This arm reaches from a moving carriage plate over a granite beam. It carries cables, meets the end buffers and takes the transport lock.

Datum: the plate's front face (x), a line 20 mm in from the far (+y) end of its 46 mm seat (y).

- Plate, 12 thick: M4 threads at x 6, y ±8; 4 mm stainless dowels at y ±15, 5 mm proud.
- Beam: x 20.5 to 90.5, top 2 mm below the seat.
- Buffers: centred on x 62.5, 7 mm proud of blocks 40 wide. At carriage zero their faces are at y -75 and 166; contact is due after -55 and +151 mm.
- Lock: M4 inserts in the beam at x 49.5 and 75.5, at y -16.5 when locked. An M4 x 10 screw and a 1.9 mm packing tab, both stowed on the arm.
- Cable hanger, below: M4 at (161, 2), dowel at (161, 14); 2 N. The carriage's protective earth lead ends on the hanger and reaches the plate through the arm; the carriage has a 150 V piezo drive.
- Lead clamp, on top: M4 screw from below at (60, -9).
- Cable mounts: M3 at x 27 and 96.5, y ±12.5.

The 1.5 kg head stops from 250 mm/s in about 0.7 mm. In a runaway the motor's 15 N over the whole travel brings 3.1 J, which a buffer takes in 5.1 mm. Clean room; 20 a year.

The buffers fix the width where they touch: 241 mm between their faces less 206 mm of travel leaves 35 mm. The dowels need more, so the arm is 40 mm wide with a notch 5 mm deep on the far side. The notch is 48 mm long, so the 40 mm stop block can enter it as the buffer is squeezed.

I mill the arm from 6061-T6 bar, 173 x 10 mm, and anodise it, with the underside masked where it meets the plate and the hanger. Those faces, and theirs, must stay bare to pass the earth. With 2 N at its end it sags about 0.01 mm, against 2 mm of air over the beam.

A stop from full speed is 1.5 x 0.25² / 2 = 0.047 J, or about 130 N at the end of 0.7 mm. At 56.5 mm from the dowels, which are 30 mm apart, that puts about 245 N on each.

A runaway is far harder: 2 x 3.1 / 0.0051 = 1200 N if the force rises evenly, and rubber stiffens, so I reckon with 1400 N. That puts about 2640 N on each dowel along the arm and 700 N across it, 2730 N together. It makes about 220 MPa of shear in the dowel, which shears at about 360, and 140 MPa on the 5 mm of it in the arm, where 6061-T6 yields at about 340. Both hold.

The lock screw's seats are sunk 7.5 mm. From the top face a 10 mm screw would not reach the beam; from here it enters the insert by about 5 mm. The lead clamp's screw head is sunk into the underside to clear the granite.

The part in FreeCAD (millimetres):

```python
"""Arm."""

import FreeCAD as App
import Part
from FreeCAD import Vector

UP = Vector(0, 0, 1)
DOWN = Vector(0, 0, -1)
BOTH = (-1, 1)

METRIC = {3: (0.5, 3.4, 6.2, 5.5, 2.5), 4: (0.7, 4.5, 8.2, 7, 3), 5: (0.8, 5.5, 10, 8.5, 4),
          6: (1, 6.6, 11, 10, 5), 8: (1.25, 9, 14, 13, 6)}
BEAM_X = 490
RAIL_SEAT = 1.5
RUNNER_H = 10
PLATE_T = 12
PLATE_X = BEAM_X + RAIL_SEAT - RUNNER_H - PLATE_T
ARM_L, ARM_W, ARM_T, ARM_NOTCH = 173, 40, 10, 5
ARM_HOLES = [Vector(PLATE_T / 2, s * 8, ARM_T) for s in BOTH]
ARM_PINS = [Vector(PLATE_T / 2, s * 15, 0) for s in BOTH]
HANGER_HOLE, HANGER_PIN, Y_TAB_HOLE = [Vector(161, 2, ARM_T)], [Vector(161, 14, ARM_T)], [Vector(79, -1, ARM_T)]
TIE_Y = 12.5
ARM_TIES = [Vector(x, s * TIE_Y, ARM_T) for x in (27, 96.5) for s in BOTH]
STOP_L = 40
STOP_X = 532
LEAD_CLAMPS = [Vector(60, -9, 0)]


def upright(shape):
    """The edges of a plain block that run along z."""
    return [e for e in shape.Edges if e.BoundBox.ZLength > ARM_T / 2]


def holes(mouths, d, depth, out=UP):
    """Cutters for holes; out points out of the piece."""
    return [Part.makeCylinder(d / 2, depth, mouth, out * -1) for mouth in mouths]


def screw_holes(mouths, m, depth, head=0, out=UP):
    """Clearance holes, counterbored so deep for the head."""
    cutters = holes(mouths, METRIC[m][1], depth, out)
    if head:
        cutters += holes(mouths, METRIC[m][2], head, out)
    return cutters


def seat(lock, d, depth):
    """A slot from the lock out through the near side of the arm."""
    r = d / 2
    left, right = lock + Vector(-r, 0, 0), lock + Vector(r, 0, 0)
    outside = Vector(0, -8, 0)
    profile = Part.Wire([
        Part.Arc(right, lock + Vector(0, r, 0), left).toShape(),
        Part.LineSegment(left, left + outside).toShape(),
        Part.LineSegment(left + outside, right + outside).toShape(),
        Part.LineSegment(right + outside, right).toShape(),
    ])
    return Part.Face(profile).extrude(Vector(0, 0, -depth))


locks = [Vector(STOP_X + s * 13 - PLATE_X, 3.5 - ARM_W / 2, ARM_T) for s in BOTH]

arm = Part.makeBox(ARM_L, ARM_W, ARM_T, Vector(0, -ARM_W / 2, 0))
arm = arm.makeChamfer(2, upright(arm))

# the far stop enters
notch = Part.makeBox(STOP_L + 8, 2 * ARM_NOTCH, ARM_T,
                     Vector(STOP_X - PLATE_X - (STOP_L + 8) / 2, ARM_W / 2 - ARM_NOTCH, 0))
arm = arm.cut(notch.makeFillet(3.5, upright(notch)))

# seats of the transit screw
arm = arm.cut([seat(lock, 7.5, 7.5) for lock in locks])

cutters = screw_holes(locks, 4, ARM_T)
cutters += screw_holes(ARM_HOLES, 4, ARM_T, 4.5)
cutters += holes(ARM_PINS, 4, 7, DOWN)
cutters += screw_holes(HANGER_HOLE, 4, ARM_T)
cutters += holes(HANGER_PIN + Y_TAB_HOLE, 4, ARM_T)
cutters += holes(ARM_TIES, 3, ARM_T)
cutters += screw_holes(LEAD_CLAMPS, 4, ARM_T, 4.5, DOWN)

result = arm.cut(cutters).removeSplitter()
Part.show(result)
```
